Backbone of a dispensing head: everything that lifts the tool is fixed to this part. 500 a year.

Positions are (x from the centre line, height above the lower stop's screws), in mm.
- Behind: carriage with M4 threads at (±36.5, 7) and (±36.5, 105), dowels at (±27, 105); cable shelf, M4 screws at (±28, 146).
- In front: guide rail 42 wide and 180 long, centred at height 98, with ten M4 screws at x ±11.5 on 40 mm pitch. It needs a straight side reference.
- In front: stop, M4 at (±12, 0), dowels at (±23, 0); bearing housing, M5 at (±15, 199), dowels at (±26, 199); lead clips, M3 at (−36.5, 38) and (−36.5, 153).
- On top, at height 217: sliding motor bracket, two M4 screws at x ±26.
- Cover, 81.6 wide inside, M3 screws from each side at heights 19.5 and 200.
- The tool's 49 N acts 152.5 mm ahead of the front face.

The load is mild: 49 N x 152.5 mm = 7.5 N m, about 11 MPa in an 8 mm plate at its most drilled row. Threads set the thickness instead. The motor bracket's M4 screws enter the top edge, and 8 mm leaves 2 mm of metal on each side of them. It also gives the rail screws 7 mm of thread.

It is milled from 6061-T6 flat bar, 81.4 x 223 mm. The width leaves 0.1 mm to the cover on each side, so the cover's screws pull it straight on to the edges.

The rail's reference is a shoulder 3 mm wide and 1 mm high along its full 180 mm. It is milled in the same set-up as the seat, so that the two agree. Dowel holes are 4.04 mm, a slip fit, so that stop and housing return to place after a repair. The edge holes are drilled in a jig.

CAD program (build123d, mm):

```python
"""Z back plate. Its y runs up from its lower edge, z forward from its front face."""

import math
from build123d import *

PITCH = {3: 0.5, 4: 0.7, 5: 0.8, 6: 1.0}
CLEAR = {3: 3.4, 4: 4.5, 5: 5.5, 6: 6.6}
DOWEL_SLIP = 4.04
BEAM_Z = 403
BEAM_HALF = 56
RAIL_PITCH = 40
HEAD_SCREWS_Z = (366.5, 547)
BACK_T = 8
BACK_W = 81.4
BACK_LOW = 341
BACK_TOP = 564
MODULE_SCREWS = [(u, v) for u in (-36.5, 36.5) for v in (-49, 49)]
MODULE_DOWELS = [(-27, 49), (27, 49)]
Z_RAIL_L = 180
Z_RAIL_W = 42
Z_RAIL_Z = 445
Z_RAIL_SCREWS = [(u, v) for u in range(-80, 81, RAIL_PITCH) for v in (-11.5, 11.5)]
SHOULDER_W = 3
SHOULDER_H = 1
HOUSING_Z = 537
HOUSING_H = 18
HOUSING_SCREW, HOUSING_DOWEL = 15, 26
STOP_T, STOP_SCREWS, STOP_DOWELS = 12, (-12, 12), (-23, 23)
LEAD_X = -36.5
LEAD_CLIPS = (385, 500)
BRACKET_SLOT = 26
CHAIN_H = 15
CHAIN_R = 24
CHAIN_Z = BEAM_Z + BEAM_HALF + CHAIN_H / 2
SHELF_Z, SHELF_SCREWS = CHAIN_Z + 2 * CHAIN_R - CHAIN_H / 2, (-28, 28)
CUT = Mode.SUBTRACT
FLIP = Rot(180, 0, 0)
ACROSS = {"x": Plane.YZ, "y": Plane.XZ, "z": Plane.XY}
WAYS = {"+x": (1, 0, 0), "-x": (-1, 0, 0), "+y": (0, 1, 0), "-y": (0, -1, 0), "+z": (0, 0, 1), "-z": (0, 0, -1)}


def tan(degrees):
    return math.tan(math.radians(degrees))


def outline(points):
    """A face through corners (a, b) or (a, b, radius)."""
    ends = []
    for before, corner, after in zip(points[-1:] + points[:-1], points, points[1:] + points[:1]):
        p = Vector(*corner[:2])
        if len(corner) < 3 or not corner[2]:
            ends.append((p, None, p))
            continue
        a, b = (Vector(*before[:2]) - p).normalized(), (Vector(*after[:2]) - p).normalized()
        half = math.acos(a.dot(b)) / 2
        leg = corner[2] / math.tan(half)
        ends.append((p + a * leg, p + (a + b).normalized() * (corner[2] / math.sin(half) - corner[2]), p + b * leg))
    edges = []
    for (start, middle, end), following in zip(ends, ends[1:] + ends[:1]):
        if middle is not None:
            edges.append(Edge.make_three_point_arc(start, middle, end))
        if (following[0] - end).length > 1e-6:
            edges.append(Edge.make_line(end, following[0]))
    return Face(Wire(edges))


def rect(a0, a1, b0, b1, r=0):
    return [(a0, b0, r), (a1, b0, r), (a1, b1, r), (a0, b1, r)]


def centred(w, h, r=0, at=(0, 0)):
    return rect(at[0] - w / 2, at[0] + w / 2, at[1] - h / 2, at[1] + h / 2, r)


def prism(points, start, end, axis="z", mode=Mode.ADD, at=Location()):
    """Extrudes an outline along an axis. Its corners are (y, z), (x, z) or (x, y)."""
    way = Vector(WAYS["+" + axis])
    sketch = at * Pos(way * start) * ACROSS[axis].location * outline(points)
    extrude(sketch, end - start, dir=(at * Pos(way)).position - at.position, mode=mode)


def block(x0, x1, y0, y1, z0, z1, r=0, mode=Mode.ADD, at=Location()):
    prism(rect(x0, x1, y0, y1, r), z0, z1, mode=mode, at=at)


def turned(profile, places=(Location(),), mode=Mode.ADD):
    """Revolves corners (radius, z) about the z axis of each place."""
    body = Solid.revolve(Plane.XZ * outline(profile), 360, Axis.Z)
    add([place * body for place in places], mode=mode)


def rod(d, z0, z1, places=(Location(),), mode=Mode.ADD):
    turned(rect(0, d / 2, z0, z1), places, mode)


def facing(way, points):
    """Places whose z axis points out of the face that the points lie on."""
    return [Plane(p, x_dir=(0, 1, 0) if way[1] == "x" else (1, 0, 0), z_dir=WAYS[way]).location for p in points]


def spots(points, z=0, frame=Location(), under=False):
    """Places at height z of a frame, facing up or down."""
    return [frame * Pos(x, y, z) * (FLIP if under else Location()) for x, y in points]


def drilled(places, d, depth):
    rod(d, -depth, 0, places, CUT)


def tapped(places, size, depth):
    """Blind threads, drilled three pitches deeper."""
    r, core, floor = size / 2, (size - PITCH[size]) / 2, -depth - 3 * PITCH[size]
    turned([(0, 0), (r, 0), (r, -depth), (core, -depth), (core, floor), (0, floor - core * tan(20))], places, CUT)


up = lambda points: [(x, z - BACK_LOW) for x, z in points]
with BuildPart() as part:
    block(-BACK_W / 2, BACK_W / 2, 0, BACK_TOP - BACK_LOW, -BACK_T, 0)
    prism(centred(SHOULDER_W, Z_RAIL_L, 0, ((Z_RAIL_W + SHOULDER_W) / 2, Z_RAIL_Z - BACK_LOW)), 0, SHOULDER_H)
    middle = HOUSING_Z + HOUSING_H / 2
    drilled(spots(up([(LEAD_X, z) for z in LEAD_CLIPS])), 3, BACK_T)
    drilled(spots(up([(v, Z_RAIL_Z + u) for u, v in Z_RAIL_SCREWS] + [(x, SHELF_Z - 14) for x in SHELF_SCREWS])), 4, BACK_T)
    drilled(spots(up([(u, BEAM_Z + v) for u, v in MODULE_SCREWS] + [(x, BACK_LOW + STOP_T / 2) for x in STOP_SCREWS])), CLEAR[4], BACK_T)
    drilled(spots(up([(u, BEAM_Z + v) for u, v in MODULE_DOWELS] + [(s * HOUSING_DOWEL, middle) for s in (-1, 1)] + [(x, BACK_LOW + STOP_T / 2) for x in STOP_DOWELS])), DOWEL_SLIP, BACK_T)
    drilled(spots(up([(s * HOUSING_SCREW, middle) for s in (-1, 1)])), CLEAR[5], BACK_T)
    tapped(facing("+y", [(s * BRACKET_SLOT, BACK_TOP - BACK_LOW, -BACK_T / 2) for s in (-1, 1)]), 4, 9)
    for way, x in (("-x", -BACK_W / 2), ("+x", BACK_W / 2)):
        tapped(facing(way, [(x, z - BACK_LOW, -BACK_T / 2) for z in HEAD_SCREWS_Z]), 3, 7.5)

result = part.part
```
